A welding robot stands on a pedestal of two steel plates, each 610 mm square and 20 mm thick, and this part joins them with their inner faces 410 mm apart. The robot's foot is held to the upper plate by four M16 bolts on a 360 mm square, whose heads (24 mm across) lie under that plate and must be reached from the side; the floor anchors sit on a 530 mm square. When the arm runs into its stops, the part sees 3.5 kN m of tilt or 4.9 kN m of twist; 300 are needed a year.

A round tube takes tilt equally from every side and needs only one weld at each end. I saw it from stock pipe in S235, which welds readily to the plates: 406.4 mm outside, 6.35 mm wall, 410 mm long.

The bolts set the diameter. They stand 255 mm from the centre, so their heads begin at 243 mm. The pipe's outside is at 203 mm, which leaves 40 mm for the weld and a tool. A much thinner pipe would leave the bolts far out on the plate's overhang.

Strength is no issue. The section modulus is about 786,000 mm³, so 3.5 kN m of tilt gives 4.5 MPa, and 4.9 kN m of twist about 3 MPa. Both ends are plain square cuts.

The model, in build123d:

```python
"""Pedestal pipe."""

from functools import cache
from build123d import *

PEDESTAL_HEIGHT = 450
UP = (Align.CENTER, Align.CENTER, Align.MIN)


@cache
def make_ring(bore, outside, height):
    """A plain tube along z; its lower end lies on z = 0."""
    with BuildPart() as part:
        Cylinder(outside / 2, height, align=UP)
        Hole(bore / 2)
    return part.part


PLATE_T = 20
PIPE_D = 406.4
PIPE_WALL = 6.35
PIPE_LENGTH = PEDESTAL_HEIGHT - 2 * PLATE_T

result = make_ring(PIPE_D - 2 * PIPE_WALL, PIPE_D, PIPE_LENGTH)
```
